Customers bolt their grippers to this part, at the very end of a robot arm. The tool side must follow ISO 9409-1-31.5-4-M5.

The other side mounts on a reducer's output; take its face as datum. The output is 54 mm across, with eight M3 threads on a 47 mm circle. Round it, the wrist's fixed nose has a recess 73 mm wide and 3 mm deep, level with the datum at its mouth; the nose is 82 mm across there. It carries an engraved zero line, 1.5 mm wide, on its end face.

The load is 5 kg with its centre up to 100 mm beyond the tool face, and 18 N m peak about the axis. Tools are changed often. Dry indoor air. We build 600 arms a year, one piece each.

Tools come and go, so the M5 threads must last: the part is turned from C45 steel and blackened, and each thread runs through the full 9 mm.

The standard fixes the tool side: a 40 mm spigot, here 3 mm high, a 20 mm recess, four M5 on 31.5 mm and a 5 mm dowel hole. The back has a 54 mm register, 2 mm deep, that centres on the reducer's output. The reducer's mounting sizes are still guessed: its maker's drawing must confirm the 54 mm, the 47 mm circle and the M3 threads before a flange is turned.

The rim is 72 mm across and dips 2 mm into the nose's recess. It leaves 0.5 mm round it and 1 mm behind, which hides the joint from dirt without touching.

Eight M3 screws go in from the tool side. Their heads lie in 3 mm seats, flush with the 6 mm flange and outside the spigot, so a flat tool clears them. At 18 N m each carries 18 / 0.0235 / 8 = 96 N. A line 1 mm deep at the rim meets the nose's zero mark.

The part in FreeCAD (millimetres):

```python
"""Tool flange."""

import math
import FreeCAD as App
import Part
from FreeCAD import Vector

UP = Vector(0, 0, 1)
LEAD = 0.5  # lead-in chamfer
GRIP = 0.02  # comes off the spigot's diameter, so that it enters the tool's bore
CLEAR = {3: 3.4}
TICK_W, TICK_L, TICK_DEPTH = 1.5, 7, 1  # width, length and depth of the zero mark
FLANGE_D, FLANGE_T = 72, 6
ISO_PCD, ISO_SPIGOT, ISO_RECESS, ISO_DOWEL, ISO_RISE = 31.5, 40, 20, 5, 3  # ISO 9409-1-31.5-4-M5
ISO_SCREW = 5
REGISTER = 2

# Output face of the J6 strain wave unit, its mounting sizes guessed
J6_OUT_D, J6_OUT_PCD, J6_OUT_SCREW = 54, 47, 3
CUP_OUT_SCREWS = 8


def ring(z, pcd, count, start=0):
    angles = [math.radians(start + 360 * k / count) for k in range(count)]
    return [Vector(pcd / 2 * math.cos(a), pcd / 2 * math.sin(a), z) for a in angles]


TOOL_Z = FLANGE_T + ISO_RISE
FLANGE_SEAT = 3

register_r = J6_OUT_D / 2
flange_r = FLANGE_D / 2
spigot_r = (ISO_SPIGOT - GRIP) / 2
recess_r = ISO_RECESS / 2

# Corners (radius, z)
section = [
    (0, 0),
    (register_r, 0),
    (register_r, -REGISTER + LEAD),
    (register_r + LEAD, -REGISTER),
    (flange_r - LEAD, -REGISTER),
    (flange_r, -REGISTER + LEAD),
    (flange_r, FLANGE_T - LEAD),
    (flange_r - LEAD, FLANGE_T),
    (spigot_r, FLANGE_T),
    (spigot_r, TOOL_Z - LEAD),
    (spigot_r - LEAD, TOOL_Z),
    (recess_r + LEAD, TOOL_Z),
    (recess_r, TOOL_Z - LEAD),
    (recess_r, TOOL_Z - 5),
    (0, TOOL_Z - 5),
]
points = [Vector(r, 0, z) for r, z in section]
profile = Part.Face(Part.makePolygon(points + points[:1]))
piece = profile.revolve(Vector(0, 0, 0), UP, 360)

cuts = []

# J6 output screws, with spotfaces
for p in ring(-1, J6_OUT_PCD, CUP_OUT_SCREWS):
    cuts.append(Part.makeCylinder(CLEAR[J6_OUT_SCREW] / 2, FLANGE_SEAT + 2, p))
for p in ring(FLANGE_SEAT, J6_OUT_PCD, CUP_OUT_SCREWS):
    cuts.append(Part.makeCylinder(6 / 2, FLANGE_T - FLANGE_SEAT + 1, p))

# tool screws
for p in ring(-1, ISO_PCD, 4, 45):
    cuts.append(Part.makeCylinder(ISO_SCREW / 2, TOOL_Z + 2, p))

# tool dowel
cuts.append(Part.makeCylinder(ISO_DOWEL / 2, TOOL_Z + 2, Vector(ISO_PCD / 2, 0, -1)))

# J6 zero mark, open at the rim and round at its inner end
tick_z = FLANGE_T - TICK_DEPTH
start_x, end_x = flange_r + 1, flange_r - TICK_L
a = Vector(end_x, -TICK_W / 2, tick_z)
b = Vector(start_x, -TICK_W / 2, tick_z)
c = Vector(start_x, TICK_W / 2, tick_z)
d = Vector(end_x, TICK_W / 2, tick_z)
slot = Part.Wire([
    Part.LineSegment(a, b).toShape(),
    Part.LineSegment(b, c).toShape(),
    Part.LineSegment(c, d).toShape(),
    Part.Arc(d, Vector(end_x - TICK_W / 2, 0, tick_z), a).toShape(),
])
cuts.append(Part.Face(slot).extrude(UP * (TICK_DEPTH + 0.5)))

for cut in cuts:
    piece = piece.cut(cut)

result = piece.removeSplitter()
Part.show(result)
```
